- Joins a drone's leg to the skid that it stands on.
- The skid is a 10 mm tube that runs straight through, level. Datum: its axis. It stays in for good.
- The leg is a 13 mm tube with a 1 mm wall, square to the skid. It ends 8 mm from the datum and must come off for repair; an M3 hole crosses it 19 mm from the datum, parallel to the skid.
- A 3 g landing presses 46 N up through the joint. The leg leans 24° from upright, so 42 N acts along it and 19 N across. The foot stands 117 mm along the skid, so up to 5.4 N m also tips the leg in its seat.
- The ground is 14 mm below the datum.
- Wet grass, grit, sunlight.
- 400 a year.

Two round sockets that cross are awkward to mill and too few a year for a mould, so I print the tee in black PA12.

The skid runs through unbroken in a 10.2 mm bore, 24 mm long, and is bonded there. The leg drops 20 mm deep into a 13.2 mm bore and stands on a floor at 8 mm. If the leg took all of the 5.4 N m, the barrel would see about 16 MPa there, a third of what PA12 bears.

Walls are 2.4 mm round both tubes, or 2.1 mm at the leg's very end, and 2.9 mm remains between the two bores. The leg's barrel narrows toward the skid, where it needs less width. Underneath, the tee reaches 7.5 mm down, so 6.5 mm stays clear of flat ground.

One M3 cross bolt holds the leg. Small flat bosses give its head and nut a square seat on the round barrel, 19 mm apart.

CAD program (OpenSCAD, mm):

```openscad
// Skid tee. The skid is bonded in along y, and the leg stands along z on its bore's floor, held by a cross bolt.

$fn = 96;
eps = 0.01;

M3_CLEAR = 3.4;
SKID_D = 10;
HOOP_D = 13;
LEG_END = 8;
TEE_D = 18;
TEE_BRANCH_D = 15;
TEE_PLAY = 0.2;
TEE_BOLT_Z = 19;

bore = (HOOP_D + TEE_PLAY) / 2;

module y_cylinder(d, h) {
    rotate([90, 0, 0])
        cylinder(d = d, h = h, center = true);
}

module tee() {
    difference() {
        union() {
            rotate_extrude()
                polygon([
                    [0, 0], [6.5, 0], [TEE_D / 2, 9], [TEE_D / 2, 28],
                    [bore + 0.5, 28], [bore, 27.5], [bore, LEG_END], [0, LEG_END]
                ]);
            y_cylinder(TEE_BRANCH_D, 24);
            for (s = [-1, 1])
                translate([0, s * (TEE_D / 2 - 0.5), TEE_BOLT_Z])
                    y_cylinder(7.5, 2);
        }
        y_cylinder(SKID_D + TEE_PLAY, 24 + 2 * eps);
        translate([0, 0, TEE_BOLT_Z])
            y_cylinder(M3_CLEAR, 2 * TEE_D);
    }
}

tee();
```
